- This pinion takes the torque of a plastic gear in a steering servo and drives a steel wheel.
- Datum: the top face of the plastic gear's hub, heights upward.
- Hub: 8 mm across, with a 3.97 mm hole 7.3 mm deep. A fixed face rubs at the bottom of the hole and must not be touched.
- Both turn on a fixed, hardened 2 mm pin at about 520 rpm, greased once.
- Steel wheel: 42 teeth, module 0.5, 20°, shifted −0.4, 13 mm away, at 0.7 to 4.5 mm.
- A fixed thrust face lies at 4.95 mm; leave 0.25 mm of end float.
- At stall: 88 N on the teeth, 0.24 N m through the joint with the hub.
- 50,000 a year.

The load per face width and module is 88 / (3.8 × 0.5) = 46 MPa, and the root of a small pinion sees about three times that. Some 140 MPa is too much for moulded plastic. Phosphor bronze carries it and also runs well on a hardened pin, so the part needs no bush.

The centre distance leaves 10 teeth, shifted outward by 0.4 module to thicken their roots. They are 4.7 mm long, which covers the wheel and leaves the end float.

The blank is turned from bar and bored to 2.03 mm through its whole 11.7 mm length. The 4 mm shank is knurled and pressed into the hub. It is 7 mm long, so it ends 0.3 mm short of the rubbing face. It is also thinner than the 4.15 mm tooth root, so the hob runs out over it without cutting in.

CAD program (build123d, mm):

```python
"""Second pinion."""

import math
from collections import namedtuple
from build123d import *

LEAD_IN = 0.3
Stage = namedtuple("Stage", "module pinion wheel angle pinion_addendum wheel_addendum shift pinion_thin wheel_thin")
STAGE_3 = Stage(0.5, 10, 42, 20, 0.95, 0.95, 0.4, 0.04, 0.04)  # 88 N: bronze 136 MPa, steel 171
DEDENDUM = 1.25
RUN_PLAY, END_FLOAT, GREASE_GAP = 0.03, 0.25, 0.1
DECK_Z, DECK_T = 29.8, 1.8
DECK_TOP = DECK_Z + DECK_T
THRUST_PAD_H = 0.3
MOTOR_PIN_D = 2
GEAR_1_Z = DECK_TOP + THRUST_PAD_H
GEAR_1_H = 6.6
GEAR_2_Z = 34.6
GEAR_2_H = 13.3
GEAR_3_Z = GEAR_1_Z + GEAR_1_H + GREASE_GAP
GEAR_3_H = 14
GEAR_2_BORE = MOTOR_PIN_D + RUN_PLAY
ROOF_BOSS_Z = GEAR_3_Z + GEAR_3_H + END_FLOAT
PINION_LEAD_IN = 0.2
SHANK_D = 4
SHANK_L = 7
SECOND_PINION_Z = GEAR_2_Z + GEAR_2_H
SECOND_PINION_FACE = ROOF_BOSS_Z - END_FLOAT - SECOND_PINION_Z
UP = (Align.CENTER, Align.CENTER, Align.MIN)


def above(z, x=0):
    """A sketch plane that looks up."""
    return Plane((x, 0, z), x_dir=(1, 0, 0), z_dir=(0, 0, 1))


def below(z, x=0):
    """A sketch plane that looks down."""
    return Plane((x, 0, z), x_dir=(1, 0, 0), z_dir=(0, 0, -1))


def discs(plane, d, places=((0, 0),)):
    with BuildSketch(plane) as sketch:
        with Locations(*places):
            Circle(d / 2)
    return sketch.sketch


def lead_ins(plane, d, places=((0, 0),), size=LEAD_IN):
    """Cutters for the chamfered mouths of holes that run into the plane's normal."""
    with BuildPart() as cutter:
        with Locations(plane), Locations(*places):
            Cone(d / 2 + size, d / 2 - size, 2 * size, align=UP)
    return cutter.part


def polar(r, angle):
    return r * math.cos(angle), r * math.sin(angle)


def tip_radius(stage, teeth, shift):
    addendum = stage.pinion_addendum if teeth == stage.pinion else stage.wheel_addendum
    return stage.module * (teeth / 2 + addendum + shift)


def gear_outline(plane, stage, teeth, shift, thin, turn=0):
    """Involute teeth whose fully rounded roots run tangent into the flanks; the first tooth lies at the angle turn."""
    alpha, step = math.radians(stage.angle), 2 * math.pi / teeth
    base, tip = stage.module * teeth / 2 * math.cos(alpha), tip_radius(stage, teeth, shift)
    root = stage.module * (teeth / 2 + shift - DEDENDUM)
    involute = lambda a: math.tan(a) - a
    half = lambda r: (math.pi / 2 + 2 * shift * math.tan(alpha) - thin) / teeth + involute(alpha) - involute(math.acos(base / r))
    root_r = 0
    for _ in range(20):  # the largest circle that lies in the gap, on the root circle
        centre = max(base, root + root_r)
        root_r = base * (step / 2 - half(centre))
    foot = math.hypot(base, max(0, math.sqrt(centre ** 2 - base ** 2) - root_r))
    radii = [foot + (tip - foot) * f for f in (0, 0.15, 0.4, 0.7, 1)]
    with BuildSketch(plane) as sketch:
        with BuildLine():
            for k in range(teeth):
                a = math.radians(turn) + k * step
                Spline([polar(r, a - half(r)) for r in radii])
                ThreePointArc(polar(tip, a - half(tip)), polar(tip, a), polar(tip, a + half(tip)))
                Spline([polar(r, a + half(r)) for r in reversed(radii)])
                ThreePointArc(polar(foot, a + half(foot)), polar(root, a + step / 2), polar(foot, a + step - half(foot)))
        make_face()
    return sketch.sketch


def pinion_outline(plane, stage, turn=0):
    return gear_outline(plane, stage, stage.pinion, stage.shift, stage.pinion_thin, turn)


with BuildPart() as pinion:
    extrude(discs(below(0), SHANK_D), SHANK_L)
    chamfer(pinion.edges().group_by(Axis.Z)[0], LEAD_IN)
    extrude(pinion_outline(above(0), STAGE_3), SECOND_PINION_FACE)
    extrude(discs(above(-SHANK_L), GEAR_2_BORE), SHANK_L + SECOND_PINION_FACE, mode=Mode.SUBTRACT)
    add(lead_ins(above(-SHANK_L), GEAR_2_BORE, size=PINION_LEAD_IN), mode=Mode.SUBTRACT)

result = pinion.part
```
